This panel closes the right side of a sprayer's drive bay and carries its liquid controls, which must come off from outside; 120 are needed a year. In mm forward and up from one datum, it meets M6 threads at (60 and 950, 500 and 670) and (361 and 599, 785), three pipe units at (275, 715), (275, 530) and (825, 500), each with a 50 mm wide tail through the panel and M6 bolts 45 to either side and 28 above, a valve block on M8 at (430 and 620, 454), a drain clip on M6 at (327, 325), a 140 × 170 hatch cover at (420, 670) with M6 bolts 70 above and below, a 30 mm grommet at (620, 720) and an oil glass at (365, 510). Forward of 900, beams block it below 450 and above 715; it must admit cooling air through 0.025 m², finger-safe, in wet and mud.

Nearly everything here is a hole in the right place, so the guard is one flat laser-cut sheet: 3 mm S235, later powder-coated.

- Holes for the frame's threads are 6.6 mm. Those for the carried units are 8 and 10.5 mm and take the collars of weld nuts, so one person can unbolt a unit from outside.
- The three pipe tails pass 54 mm holes with hose and clip on.
- The hatch opening is 110 mm square, and a 30 mm hole shows the oil glass.
- Thirty-two slots of 110 × 8 mm admit the air. Each gives 866 mm², together 0.028 m², and 8 mm is too narrow for a finger.
- The front edge stops at 888 mm, 12 mm short of the beams. Only between 482 and 700 mm height does it run on to the front bolts.
- A 40 mm wide tab reaches down to the drain clip, which saves a separate bracket.

CAD program (FreeCAD, mm):

```python
"""Right guard. All that it carries is bolted from outside, into weld nuts. A tab below the rail takes the drain's clip."""

import FreeCAD as App
import Part
from FreeCAD import Vector

CLEAR = {4: 4.5, 5: 5.5, 6: 6.6, 8: 9, 10: 11, 12: 13.5}
WELD_NUT = {6: (11, 5, 8), 8: (14, 6.5, 10.5)}  # DIN 929: across flats, height, hole for the collar
FRAME_TUBE_W = 60
BEAM_TUBE_W = 100
RAIL_X = 350
LOW_Z = 380
TOP_Z = 785
REAR_Y = 60
FRONT_Y = 950
HALF, BEAM_HALF = FRAME_TUBE_W / 2, BEAM_TUBE_W / 2
SIDE_X = RAIL_X + HALF
FRAME_TOP = TOP_Z + HALF
DECK_T = 10
DECK_Z = LOW_Z + HALF + DECK_T
GUARD_T = 3
GUARD_BOLT_ZS = (500, 670)
GUARD_X = SIDE_X + GUARD_T
# opens on the blower's oil plug and the relief valve
OIL_HATCH_CENTRE, OIL_HATCH_OPENING, OIL_HATCH_BOLTS = (420, 670), (110, 110), [(0, -70), (0, 70)]
SIGHT_D = 30
GROMMET_D = 30
RIGHT_GROMMET = (620, 720)
LOUVRE, LOUVRE_PITCH = (110, 8), 14  # too narrow for a finger; the 32 in this guard let the fan draw through 0.028 m2
PORT_X = 430
BLOWER = Vector(170, 634, 538)
OIL_GLASS = Vector(78, -269, -28)
SUCTION_Y = 275
WALL_HOLE = 54
WALL_BOLTS = [(s * 45, 28) for s in (-1, 1)]
TANK_VALVE, STRAINER, FILTER = Vector(PORT_X, SUCTION_Y, 715), Vector(PORT_X, SUCTION_Y, 530), Vector(PORT_X, 825, 500)
DRAIN_TAIL, DRAIN_TAB_W, DRAIN_STANDOFF = Vector(0, 52, -60), 40, 26
DRAIN = Vector(GUARD_X + DRAIN_STANDOFF, SUCTION_Y + DRAIN_TAIL.y, 325)  # where the capped end of the drain hose is clipped
BLOCK_AT = Vector(GUARD_X, 410, 440)
BLOCK_BOLT_YS, BLOCK_BOLT_Z = (20, 210), 14
BOX_EAR_X = 119
SUPPLY_AT = (480, TOP_Z)
SUPPLY_EARS = [(SUPPLY_AT[0] + s * BOX_EAR_X, SUPPLY_AT[1]) for s in (-1, 1)]


def plate(wire):
    """A flat piece about z = 0."""
    piece = Part.Face(wire).extrude(Vector(0, 0, GUARD_T))
    return piece.translated(Vector(0, 0, -GUARD_T / 2))


def round_corners(piece, r):
    return piece.makeFillet(r, [e for e in piece.Edges if e.BoundBox.ZLength > GUARD_T / 2])


def holes(points, d):
    return [Part.makeCylinder(d / 2, GUARD_T + 2, Vector(x, y, -GUARD_T / 2 - 1)) for x, y in points]


def slot(a, b, width):
    """A round-ended piece with its end centres at a and b."""
    a, b = Vector(*a), Vector(*b)
    way = (b - a) * (width / 2 / (b - a).Length)
    side = Vector(-way.y, way.x, 0)
    curves = [
        Part.LineSegment(a - side, b - side),
        Part.Arc(b - side, b + way, b + side),
        Part.LineSegment(b + side, a + side),
        Part.Arc(a + side, a - way, a - side),
    ]
    return plate(Part.Wire([c.toShape() for c in curves]))


SIDE_BOLTS = [(y, z) for y in (REAR_Y, FRONT_Y) for z in GUARD_BOLT_ZS]
HATCH_BOLTS = [(OIL_HATCH_CENTRE[0] + y, OIL_HATCH_CENTRE[1] + z) for y, z in OIL_HATCH_BOLTS]


def side_guard():
    """Drawn with x forward and y up, both from the brief's datum; z points outward."""
    rear, front, low, high = REAR_Y - 22, FRONT_Y + 22, DECK_Z + 4, FRAME_TOP - 8
    step = FRONT_Y - BEAM_HALF - 12
    corners = [(rear, low), (step, low), (step, 482), (front, 482), (front, 700), (step, 700), (step, high), (rear, high)]
    points = [Vector(x, y, 0) for x, y in corners]
    blank = round_corners(plate(Part.makePolygon(points + points[:1])), 6)

    (x, y), (w, h) = OIL_HATCH_CENTRE, OIL_HATCH_OPENING
    opening = Part.makeBox(w, h, GUARD_T + 2, Vector(x - w / 2, y - h / 2, -GUARD_T / 2 - 1))
    cuts = [round_corners(opening, 15)]
    cuts += holes(SIDE_BOLTS + SUPPLY_EARS, CLEAR[6])
    cuts += holes([RIGHT_GROMMET], GROMMET_D)
    cuts += holes(HATCH_BOLTS, WELD_NUT[6][2])
    return blank.cut(cuts)


def louvres(centre, rows):
    """Inlet slots for the cooling air."""
    x, reach = centre[0], (LOUVRE[0] - LOUVRE[1]) / 2
    ys = [centre[1] + (i - (rows - 1) / 2) * LOUVRE_PITCH for i in range(rows)]
    return [slot((x - reach, y, 0), (x + reach, y, 0), LOUVRE[1]) for y in ys]


UNIT_BOLTS = [(unit.y + y, unit.z + z) for unit in (TANK_VALVE, STRAINER, FILTER) for y, z in WALL_BOLTS]
BLOCK_BOLTS = [(BLOCK_AT.y + y, BLOCK_AT.z + BLOCK_BOLT_Z) for y in BLOCK_BOLT_YS]

tab = slot((DRAIN.y, DRAIN.z, 0), (DRAIN.y, BLOCK_AT.z + DRAIN_TAB_W, 0), DRAIN_TAB_W)
guard = side_guard().fuse(tab).removeSplitter()

cuts = holes(BLOCK_BOLTS, WELD_NUT[8][2])
cuts += holes([*UNIT_BOLTS, (DRAIN.y, DRAIN.z)], WELD_NUT[6][2])
cuts += holes([(unit.y, unit.z) for unit in (TANK_VALVE, STRAINER, FILTER)], WALL_HOLE)
cuts += holes([(BLOWER.y + OIL_GLASS.y, BLOWER.z + OIL_GLASS.z)], SIGHT_D)
cuts += louvres((155, 600), 20)
cuts += louvres((790, 665), 12)

result = guard.cut(cuts)
Part.show(result)
```
